A fan motor needs 4,000 iron cores a year, each standing still inside a turning ring of ten magnets whose inner faces lie at 68 mm radius and are 54 mm long. The core sits on an aluminium tube, turned to 55.08 h6 over 32 mm of its length, and carries twelve coils of 92 turns of 0.85 mm wire at 2.7 A, laid by a needle from outside. The gap field is about 0.33 T and alternates at 104 Hz, and the core must pass 5.3 N·m to the tube from -20 °C up to the heat of the running motor.

An alternating field of 104 Hz calls for thin sheet, so the core is 100 laminations of 0.5 mm M400-50A, stamped and interlocked. The outside is 134 mm across and leaves a 1 mm gap to the magnets.

Length follows from torque. With 0.29 T effective, 2,208 conductors × 0.93 × 0.29 T × 2.7 A × 0.05 m × 0.067 m gives 5.4 N·m, so 50 mm is enough.

Each of the twelve teeth gathers the field of a 35 mm pitch, and 9 mm of width keeps it at 0.33 × 35 / 9 = 1.3 T. The teeth have parallel sides, so that flux stays even along them and the slots widen outward for the wire. Slot mouths of 3.5 mm let the needle in. The ring inside the slots is 9.5 mm thick. The bore is ground to 55 H6, because the press fit alone carries the torque.

The part in CadQuery (millimetres):

```python
"""Stator stack."""

from math import cos, radians, tan
import cadquery as cq

SLOTS = 12
STACK_R = 67
STACK_BORE = 55
STACK_LENGTH = 50
TOOTH, YOKE_R, SLOT_SHOULDER, SLOT_TOP, SLOT_MOUTH = 9, 37, 61, 63.5, 3.5


def slots():
    """The twelve slots, with their mouths."""
    half = radians(180 / SLOTS)
    side = [(x, x * tan(half) - TOOTH / 2 / cos(half)) for x in (YOKE_R, SLOT_SHOULDER)]
    side += [(SLOT_TOP, SLOT_MOUTH / 2), (SLOT_TOP + 6, SLOT_MOUTH / 2)]
    slot = (
        cq.Workplane("XY")
        .polyline([(x, -y) for x, y in side] + side[::-1])
        .close()
        .extrude(STACK_LENGTH)
    )
    return [slot.rotate((0, 0, 0), (0, 0, 1), (k + 0.5) * 360 / SLOTS) for k in range(SLOTS)]


stack = (
    cq.Workplane("XY")
    .circle(STACK_R)
    .circle(STACK_BORE / 2)
    .extrude(STACK_LENGTH)
)
for slot in slots():
    stack = stack.cut(slot)

result = stack
```
